Behind the lower die of a crimping tool, this piece receives three contacts pushed through the nests and sets how deep they sit.

Datum: the jaw plate's rear face, with x and y from the jaw pivot. Sizes in mm.

- Two Ø3 pins stand 2 out of the face at (−33.5, −8.3) and (−19.5, −8.3); an M4 screw end stands 11.5 out at (−26.5, −9.3).
- Contacts: 2.2 x 2.2 bodies centred on x = −34.3, −28 and −21.7, undersides at y = 0.4; they must stop 16 behind the face.
- Each contact is to be held down lightly, but slide in and out by hand.
- Above y = −2.6 the upper die slides past, level with the face, and must not rub.
- Room: x up to −13; y up to 9, where a screw end passes.
- Removable with a common spanner.
- 6,000 a year.

Acetal suits this: it slides well against the contacts and is springy enough for moulded fingers. One injection moulding forms three blind pockets, 16 mm deep. They narrow from 2.7 to 2.4 mm, which guides the 2.2 mm body and gives the core its draft.

Over each pocket a finger 1.4 mm wide, 0.9 mm thick and 10 mm long slopes down to 1.7 mm above the floor. The contact lifts its end by 0.5 mm, a strain of 1.5 x 0.9 x 0.5 / 10² = 0.7 %, and is pressed down lightly.

One pin fits a round hole and the other a slot 0.4 mm longer, so the pin pitch can't bind. A nut on the screw bears on the 3 mm deck. The face is relieved by 0.5 mm where the upper die passes. Walls are 1.2 mm, and the body measures 20 x 24.5 x 18 mm.

The part in CadQuery (millimetres):

```python
"""Locator. Its seat is z = 0. Both long pins place it, one in a hole and one in a slot, and a nut holds its deck."""

from math import radians, tan
import cadquery as cq

T = 2.5
NOSE_Z = 1.75
NOSE_FACE = NOSE_Z + T
END_PLAY = 0.15
DIE_MID = -26.5
LAND = -2.6
JAW_EDGE = -3.8
DIE_PIN_D, DIE_PIN_PITCH, DIE_PIN_IN, DIE_SCREW_IN = 3, 7, 4.5, 5.5
PIN_TOP = NOSE_FACE - 0.5
LONG_PIN = 10
PIN_FIT = 0.04
PIN_SLOT = 0.4
SCREW_HOLE = 4.5
NEST_MID = -28
NEST_PITCH = 6.3
THROAT = 0.4
LOCATOR_MID, LOCATOR_LOW, LOCATOR_HIGH = -28.5, -17, 7.5
LOCATOR_W, LOCATOR_H, LOCATOR_R, LOCATOR_DRAFT = 20, 18, 4, 0.6
LOCATOR_WALL, LOCATOR_DECK, RELIEF, SHELF, EAR_R = 1.2, 3, 0.5, 2.8, 3
POCKET_END_W, POCKET_H, POCKET_END_H, POCKET_DEPTH = 2.4, 3, 1.4, 16  # takes the 2.2 x 2.2 body of a DIN 41612 FC contact right to its end
FINGER_W, FINGER_T, FINGER_END = 1.4, 0.9, 13  # a sprung finger presses the contact down in each pocket
ANVIL_PINS = [(DIE_MID + k * DIE_PIN_PITCH, JAW_EDGE - DIE_PIN_IN) for k in (-1, 1)]
ANVIL_SCREW = (DIE_MID, JAW_EDGE - DIE_SCREW_IN)
NEST_X = [NEST_MID + k * NEST_PITCH for k in (-1, 0, 1)]


def pockets():
    """Each lies in line with an anvil; its roof slopes down, and its end sets the contact's depth."""
    taper = POCKET_DEPTH * tan(radians(LOCATOR_DRAFT))
    pocket = (
        cq.Workplane("XY")
        .moveTo(0, THROAT - taper / 2 + POCKET_H / 2)
        .rect(POCKET_END_W + 2 * taper, POCKET_H)
        .workplane(offset=-POCKET_DEPTH, origin=(0, 0, 0))
        .moveTo(0, THROAT + taper / 2 + POCKET_END_H / 2)
        .rect(POCKET_END_W, POCKET_END_H)
        .loft()
        .val()
    )
    return cq.Workplane("XY").pushPoints([(x, 0) for x in NEST_X]).eachpoint(lambda loc: pocket.moved(loc))


middle, length = (LOCATOR_MID, (LOCATOR_LOW + LOCATOR_HIGH) / 2), LOCATOR_HIGH - LOCATOR_LOW
slope = (POCKET_H - POCKET_END_H) / POCKET_DEPTH

locator = (
    cq.Workplane("XY", origin=(*middle, 0))
    .placeSketch(cq.Sketch().rect(LOCATOR_W, length).vertices().fillet(LOCATOR_R))
    .extrude(-LOCATOR_H, taper=LOCATOR_DRAFT)
    .faces("<Z")
    .edges()
    .fillet(0.5)
)
locator = locator.union(cq.Workplane("XY").moveTo(*ANVIL_PINS[1]).circle(EAR_R).extrude(-LOCATOR_DECK))

relief = cq.Workplane("XY", origin=(NEST_MID, LAND, 0)).box(
    2 * LOCATOR_W, LOCATOR_W, 2 * RELIEF, centered=(True, False, True)
)
locator = locator.cut(relief)  # clears the crimper

cavity = (
    cq.Workplane("XY", origin=(*middle, -LOCATOR_H))
    .placeSketch(
        cq.Sketch()
        .rect(LOCATOR_W - 2 * LOCATOR_WALL, length - 2 * LOCATOR_WALL)
        .vertices()
        .fillet(LOCATOR_R - LOCATOR_WALL)
    )
    .extrude(LOCATOR_H - LOCATOR_DECK, taper=LOCATOR_DRAFT)
)
locator = locator.cut(cavity)

# the shelf that the contacts lie in
shelf = (
    cq.Workplane("XY", origin=(LOCATOR_MID, THROAT, -LOCATOR_DECK))
    .rect(LOCATOR_W - LOCATOR_WALL, SHELF)
    .extrude(LOCATOR_DECK - LOCATOR_H, taper=LOCATOR_DRAFT)
)
locator = locator.union(shelf)

# the fingers
finger = [
    (THROAT + POCKET_H - slope * z + y, -z)
    for y, z in ((-0.2, LOCATOR_DECK), (-0.2, FINGER_END), (FINGER_T, FINGER_END), (FINGER_T, LOCATOR_DECK))
]
for x in NEST_X:
    locator = locator.union(
        cq.Workplane("YZ", origin=(x, 0, 0)).polyline(finger).close().extrude(FINGER_W / 2, both=True)
    )

locator = locator.cut(pockets())

pin_depth = PIN_TOP + NOSE_FACE - LONG_PIN - END_PLAY
locator = (
    locator
    .cut(cq.Workplane("XY").moveTo(*ANVIL_PINS[0]).circle((DIE_PIN_D + PIN_FIT) / 2).extrude(pin_depth))
    .cut(
        cq.Workplane("XY", origin=(*ANVIL_PINS[1], 0))
        .slot2D(PIN_SLOT + DIE_PIN_D + PIN_FIT, DIE_PIN_D + PIN_FIT)
        .extrude(pin_depth)
    )
    .cut(cq.Workplane("XY").moveTo(*ANVIL_SCREW).circle(SCREW_HOLE / 2).extrude(-LOCATOR_H))
)

result = locator
```
